Background: a clamp lever pivots on a fixed tongue. Rubber in the clamp wears, so the pivot pin must also adjust the lever.

Requirements:
- The tongue is 12 wide, with a 6.5 hole.
- The lever's two cheeks stand 12.3 apart and are 32 over their outsides. Their holes can be bored to suit, up to 8.5.
- Turning the pin must shift the lever by 0.75 either way from the middle.
- It is set with a screwdriver from one side and locked from the other. The setting must hold under vibration.
- It goes in from one side, with lever and tongue already in place.
- Load: 1.4 kN across the pin; the lever swings 92 degrees by hand.
- Wet with spray, washed daily.
- 1600 a year.

An eccentric does both jobs. The middle runs in the tongue at 6.5 nominal and sits 0.75 off the axis of the two ends.

To slide in from one side, each step must fit inside the next. So the far end is 6.5 - 1.5 = 5, and the near end 6.5 + 1.5 = 8. All three are 0.03 under size to turn freely.

The pull is shared by two shear planes. At the 5 mm end that is 700 N over 19 mm², or 36 MPa. Bending is higher. The pin is loose in the cheeks, which bear hardest at their inner edges; if the load falls off evenly over their depth of 9.85, it centres 3.3 in. The 5 mm end then takes 700 N × 3.3 mm = 2.3 N m, or 190 MPa, and the middle of the eccentric 700 N × (6.15 + 3.3 - 3) mm = 4.5 N m, or 170 MPa. Soft 303 stainless yields from about 200 MPa, which leaves almost no margin, so the pin must be turned from cold-drawn 303 bar with a yield of at least 350 MPa. The steel also turns well and needs only passivating.

The shoulder behind the small end meets the far cheek. An M3 thread in that end lets a screw and washer pull the shoulder tight, and the friction keeps the setting. Medium thread lock keeps the screw from shaking loose; it is renewed at each setting. The end stops 0.3 short of the cheek's outside so that the washer grips the cheek. The other end has a 10 mm head with a 1.5 slot. The eccentric and the slot are milled after turning.

CAD program (CadQuery, mm):

```python
"""Lock adjuster. Its ends lie in the lever's cheeks, its eccentric runs in the fixed tongue. A screw draws its shoulder against the far cheek, and so keeps the setting."""

import cadquery as cq

PITCH = {3: 0.5, 4: 0.7, 5: 0.8, 6: 1, 8: 1.25}
LEVER_W = 32
TONGUE_W = 12
FORK_GAP = 12.3
PIN_PLAY = 0.03
ADJUSTER_NECK, ADJUSTER_CAM, ADJUSTER_TIP, ADJUSTER_THROW = 8, 6.5, 5, 0.75  # the lever's pin is eccentric: turned, it sets the lever in or out by its throw
ADJUSTER_HEAD = (10, 2.5)
ADJUSTER_SLOT = (1.5, 1.5)

FORK_MID = FORK_GAP / 2 - TONGUE_W / 2 - 0.1  # the lever's slot lies 0.05 off the tongue's middle: 0.1 of play at the far cheek, 0.2 at the near one
CAM_FROM, CAM_TO, ADJUSTER_END, ADJUSTER_TOP = FORK_MID - FORK_GAP / 2, FORK_MID + FORK_GAP / 2 + 0.2, 0.3 - LEVER_W / 2, LEVER_W / 2 + 0.2
ADJUSTER_THREAD = (3, 7)
NECK_R, CAM_R, TIP_R = [(d - PIN_PLAY) / 2 for d in (ADJUSTER_NECK, ADJUSTER_CAM, ADJUSTER_TIP)]
ADJUSTER_PROFILE = [(TIP_R - 0.3, ADJUSTER_END), (TIP_R, ADJUSTER_END + 0.3), (TIP_R, CAM_FROM), (NECK_R, CAM_FROM), (NECK_R, ADJUSTER_TOP), (ADJUSTER_HEAD[0] / 2, ADJUSTER_TOP),
                    (ADJUSTER_HEAD[0] / 2, ADJUSTER_TOP + ADJUSTER_HEAD[1])]

top = ADJUSTER_PROFILE[-1][1]
body = (
    cq.Workplane("XZ")
    .polyline([(0, ADJUSTER_END), *ADJUSTER_PROFILE, (0, top)])
    .close()
    .revolve(360, (0, 0), (0, 1))
)

around_cam = (
    cq.Workplane("XY", origin=(0, 0, CAM_FROM))
    .circle(ADJUSTER_NECK)
    .moveTo(0, ADJUSTER_THROW)
    .circle(CAM_R)
    .extrude(CAM_TO - CAM_FROM)
)

slot = (
    cq.Workplane("XY", origin=(0, 0, top - ADJUSTER_SLOT[1]))
    .rect(ADJUSTER_SLOT[0], 2 * ADJUSTER_HEAD[0])
    .extrude(ADJUSTER_SLOT[1])
)

# a blind thread has three pitches of core hole under it
d, depth = ADJUSTER_THREAD
end = cq.Workplane("XY", origin=(0, 0, ADJUSTER_END))
thread = end.circle(d / 2).extrude(depth)
core = end.circle((d - PITCH[d]) / 2).extrude(depth + 3 * PITCH[d])

result = body.cut(around_cam).cut(slot).cut(thread).cut(core)
```
